- Fixed core of a drone's direct-drive rotor motor: it holds stator and bearings and bolts to the arm's end.
- Datum: the mounting deck, z = 0, and the rotor's axis.
- Deck: 4 thick, a 28.1 mm recess 2.5 deep, four 4.5 mm holes on a 40 mm circle at 45° to the arm. M4 x 10 screws come from below.
- Bearings: two, 12 x 24 x 6, at z = -2 to 4 and 25 to 31.
- Stator: bore 30, z = 11 to 31; its windings reach down to z = 8. Three wires leave downward about 32 from the axis.
- A turning ring, 87 mm outside, starts at z = 7.5.
- Cooling air must enter although the deck covers much of the underside.
- Loads: 5.5 N·m peak torque, 127 N upward pull.
- Rain and spray mist. 1200 needed each year.

Bearings, stator and mounting pilot must share one axis, so this is a turned part with slots milled afterwards. I use 6061-T6, which also leads heat from the stator into the mount. It is anodised with the fits masked.

The stem is 29.96 mm, leaving room for glue in the stator's 30 mm bore. At peak torque the bond sees 5.5 / 0.015 = 367 N over 1885 mm², or 0.2 MPa. A 34 mm shoulder sets the stator's height. Between the bearing seats a 21 mm bore leaves a 1.5 mm shoulder for each outer ring.

The foot is 6.5 mm thick, which clears the turning ring by 1 mm and takes 6 mm of M4 thread. Four curved slots, 11 mm wide, admit air and let the wires out. Channels 4.5 mm deep run from them to the rim under the foot, so air still enters where the deck covers the slots.

CAD program (build123d, mm):

```python
"""Motor base."""

import math
from build123d import *

LEAD_IN = 0.5
MOTOR_D = 87
FOOT_D, FOOT_H, FOOT_CIRCLE, PILOT_D, PILOT_H = 76, 6.5, 40, 28, 2
VENT_R, VENT_W, VENT_ARC = 30, 11, 46
INTAKE_W, INTAKE_H = 42, 4.5
STATOR_BORE = 30
STATOR_Z = 11
STATOR_H = 20
STEM_SHOULDER_D, STEM_BORE, STEM_TOP = 34, 21, STATOR_Z + STATOR_H
STEM_D = STATOR_BORE - 0.04  # room for the glue
BEARING_D = 24
BEARING_W = 6
BEARING_SEAT_D = BEARING_D - 0.01  # M7
UP = (Align.CENTER, Align.CENTER, Align.MIN)
SUBTRACT = Mode.SUBTRACT


def aim(point, direction):
    """The place at a point whose z points the given way."""
    return Plane(point, z_dir=direction).location


def about_z(*points):
    """Half section (r, z) of a piece that is round about z."""
    with BuildSketch(Plane.XZ) as section:
        Polygon(*points, align=None)
    return section.sketch


def ring_of(diameter, count=4, start=45):
    return [(diameter / 2 * math.cos(a), diameter / 2 * math.sin(a)) for a in (math.radians(start + 360 * k / count) for k in range(count))]


def seat(d, depth):
    """A bore from z = 0 down, with a lead-in."""
    with BuildPart() as bore:
        revolve(about_z((0, 0), (d / 2 + LEAD_IN, 0), (d / 2, -LEAD_IN), (d / 2, -depth), (0, -depth)), Axis.Z)
    return bore.part


def motor_intakes():
    """Four channels in the foot's underside, from the air slots to the rim."""
    with BuildSketch() as intakes:
        for angle in range(0, 360, 90):
            with Locations(Rot(0, 0, angle) * Pos(VENT_R - VENT_W / 2, 0)):
                RectangleRounded(VENT_R, INTAKE_W, VENT_W / 2, align=(Align.MIN, Align.CENTER))
    return intakes.sketch


stem, chamfer_h = STEM_D / 2, (MOTOR_D - FOOT_D) / 2
with BuildPart() as base:
    revolve(about_z((STEM_BORE / 2, -PILOT_H), (PILOT_D / 2 - 0.3, -PILOT_H), (PILOT_D / 2, 0.3 - PILOT_H), (PILOT_D / 2, 0), (FOOT_D / 2, 0), (MOTOR_D / 2, chamfer_h),
                    (MOTOR_D / 2, FOOT_H), (STEM_SHOULDER_D / 2, FOOT_H), (STEM_SHOULDER_D / 2, STATOR_Z), (stem, STATOR_Z), (stem, STEM_TOP - LEAD_IN),
                    (stem - LEAD_IN, STEM_TOP), (STEM_BORE / 2, STEM_TOP)), Axis.Z)
    with Locations(aim((0, 0, STEM_TOP), (0, 0, 1)), aim((0, 0, -PILOT_H), (0, 0, -1))):
        add(seat(BEARING_SEAT_D, BEARING_W), mode=SUBTRACT)
    with BuildSketch():  # air comes in, and the phase wires go out, through four slots
        with PolarLocations(0, 4):
            SlotArc(Edge.make_circle(VENT_R, start_angle=-VENT_ARC / 2, end_angle=VENT_ARC / 2), VENT_W)
    extrude(amount=FOOT_H, mode=SUBTRACT)
    extrude(motor_intakes(), INTAKE_H, mode=SUBTRACT)  # the air reaches the slots over the mount's deck
    with Locations(*ring_of(FOOT_CIRCLE)):
        Cylinder(4 / 2, FOOT_H, align=UP, mode=SUBTRACT)

result = base.part
```
